Behind a module port, four clear light-pipe legs stand over four LEDs. This part keeps them there and stops light crossing from one to the next.

In mm, back from the port's mouth, up from the board:
- Legs: 2.5 thick, centred 64.35 back at 2.45 up, leaning 9° forward as they rise; pitch 4.05 across.
- Each leg ends in a heel, 2.3 wide, from 1.15 to 2.45 up, reaching 2.2 behind the leg's centre. The heels must be held down against 1 N.
- A stem of the pipe, 1.2 square at its end, comes down on the centre line at 59.4 and needs a seat 7.95 up.
- The port's rear wall, 0.25 thick, has its outer face at 58.55. Two windows in it, 1.75 wide and 2.5 high, are centred 3.5 either side and 6.85 up. Inside, a connector fills the space up to 5.35.
- Fitted by hand from behind, for life. Yearly need: 200,000.

The part goes on from behind after the legs are in place, so I make it a comb with seats open towards the port. Each seat is 2.8 mm wide. The comb's back edge lies over the heels with 0.25 mm of play and holds them down. Opaque PA6 V0 blocks the light, gives at a snap and resists flame.

Ribs go down to the board between the LEDs, and screens rise between the legs. The middle screen reaches the port's wall and carries the stem at 7.95 mm. A 1.1 mm back wall ties the screens together, so the outer two, which carry the snap arms, can't swing in easily.

The arms are 0.9 mm thick, with 0.55 mm barbs that catch about 0.4 mm behind the window edges. Over 4.2 mm that is 1.5td/L², about 3% strain if the roots were rigid: acceptable once, at fitting, and to be tested. They enter 0.4 mm above the connector. Ribs and screens have 1° of draft for moulding.

The part in CadQuery (millimetres):

```python
"""Pipe support. A comb round the legs and over their heels, which butts on the rear wall and snaps into it; its origin is amid the legs, on the comb's top, 3.95 above the board, and +X points to the port's mouth. HEEL_Z, SUPPORT_TOP and SCREEN_TOP count from the port's underside, which is STANDOFF above the board."""

import math

import cadquery as cq

T = 0.25
CORNER = 0.15
STOP_X = -47.9
REAR_X = STOP_X - 10.4 - T  # room for the QSFP connector, which is 5.35 high
STANDOFF = 0.35
FIN_W = 1
CHANNEL = 3.05
CHANNELS = 4
ROD_D = 2.5
ROD_PITCH = CHANNEL + FIN_W
ROD_SPAN = (CHANNELS - 1) * ROD_PITCH
LEG_X = REAR_X - 5.8
PLAY, DRAFT = 0.15, 1  # beside a moulded face, and along the mould's pull
HEEL_Z = 2.1
HEEL_PLAY = 0.25
SUPPORT_TOP, SCREEN_TOP, SEAT_W, WEB, BACK_T = 3.6, 7.6, ROD_D + 2 * PLAY, 0.9, 1.1
SUPPORT_W, COMB_H = SEAT_W + 2 * WEB, SUPPORT_TOP - HEEL_Z - HEEL_PLAY
ARM_X, ARM_T, ARM_H, BARB, BARB_L = 2, 0.9, 2.2, 0.55, 0.8  # snap arms, which enter the cage above the connector
ARM_Y = ROD_PITCH + (ARM_T - BARB) / 2  # arm and barb pass between two legs

reach = REAR_X - LEG_X
catch = reach + T + PLAY
back = -SUPPORT_W / 2

comb = (
    cq.Workplane("XY")
    .slot2D(ROD_SPAN + SUPPORT_W, SUPPORT_W, 90)
    .extrude(-COMB_H)
    .union(cq.Workplane("XY").rect(reach, ROD_SPAN + SUPPORT_W, centered=(False, True)).extrude(-COMB_H))
)
seats = (
    cq.Workplane("XY")
    .center(reach - SEAT_W / 2, 0)
    .rarray(1, ROD_PITCH, 1, CHANNELS)
    .slot2D(2 * reach, SEAT_W)
    .extrude(-COMB_H)
)
comb = comb.cut(seats)

# ribs, which stand on the board between the LEDs
rib_h = SUPPORT_TOP + STANDOFF - COMB_H
rib_w = ROD_PITCH - SEAT_W
middle_rib = (
    cq.Workplane("XY", origin=(0, 0, -COMB_H))
    .moveTo((back + reach) / 2, 0)
    .rect(reach - back, rib_w)
    .extrude(-rib_h, taper=DRAFT)
)
arm_ribs = (
    cq.Workplane("XY", origin=(0, 0, -COMB_H))
    .pushPoints([((back + ARM_X) / 2, -ROD_PITCH), ((back + ARM_X) / 2, ROD_PITCH)])
    .rect(ARM_X - back, rib_w)
    .extrude(-rib_h, taper=DRAFT)
)
end_r = SUPPORT_W / 2
end_angle = math.acos(SEAT_W / SUPPORT_W)
inner_y = (ROD_SPAN + SEAT_W) / 2
outer_y = (ROD_SPAN + SUPPORT_W) / 2
end_ribs = (
    cq.Workplane("XY", origin=(0, 0, -COMB_H))
    .moveTo(-end_r * math.sin(end_angle), inner_y)
    .lineTo(reach, inner_y)
    .lineTo(reach, outer_y)
    .lineTo(0, outer_y)
    .threePointArc(
        (-end_r * math.sin(end_angle / 2), ROD_SPAN / 2 + end_r * math.cos(end_angle / 2)),
        (-end_r * math.sin(end_angle), inner_y),
    )
    .close()
    .extrude(-rib_h, taper=DRAFT)
    .mirror("XZ", union=True)
)

# screens between the legs, tied by a back wall: the middle one carries the light pipe, the others the snap arms
wall_x = back + BACK_T
wall_r = BACK_T / 2
middle_y = rib_w / 2
side_y = ROD_PITCH - rib_w / 2
screen_y = ROD_PITCH + rib_w / 2
screens = (
    cq.Workplane("XY")
    .moveTo(back, -screen_y)
    .lineTo(reach, -screen_y)
    .lineTo(reach, -side_y)
    .lineTo(wall_x + wall_r, -side_y)
    .tangentArcPoint((-wall_r, wall_r))
    .lineTo(wall_x, -middle_y - wall_r)
    .tangentArcPoint((wall_r, wall_r))
    .lineTo(reach, -middle_y)
    .lineTo(reach, middle_y)
    .lineTo(wall_x + wall_r, middle_y)
    .tangentArcPoint((-wall_r, wall_r))
    .lineTo(wall_x, side_y - wall_r)
    .tangentArcPoint((wall_r, wall_r))
    .lineTo(reach, side_y)
    .lineTo(reach, screen_y)
    .lineTo(back, screen_y)
    .close()
    .extrude(SCREEN_TOP - SUPPORT_TOP, taper=DRAFT)
)

# room for the snap arms
gaps = (
    cq.Workplane("XY", origin=(0, 0, -COMB_H))
    .pushPoints([(ARM_X + reach / 2, -ROD_PITCH), (ARM_X + reach / 2, ROD_PITCH)])
    .rect(reach, ROD_PITCH)
    .extrude(COMB_H + SCREEN_TOP)
)

arms = (
    cq.Workplane("XY", origin=(0, 0, SCREEN_TOP - SUPPORT_TOP))
    .polyline([
        (ARM_X, ARM_Y - ARM_T), (catch + BARB_L, ARM_Y - ARM_T), (catch + BARB_L, ARM_Y - CORNER),
        (catch + CORNER, ARM_Y + BARB), (catch, ARM_Y + BARB), (catch, ARM_Y),
        (ARM_X + BARB_L, ARM_Y), (ARM_X, ARM_Y + 2 * CORNER),
    ])
    .close()
    .extrude(-ARM_H)
    .mirror("XZ", union=True)
)

result = (
    comb.union(screens)
    .cut(gaps)
    .union(middle_rib)
    .union(arm_ribs)
    .union(end_ribs)
    .union(arms)
)
```
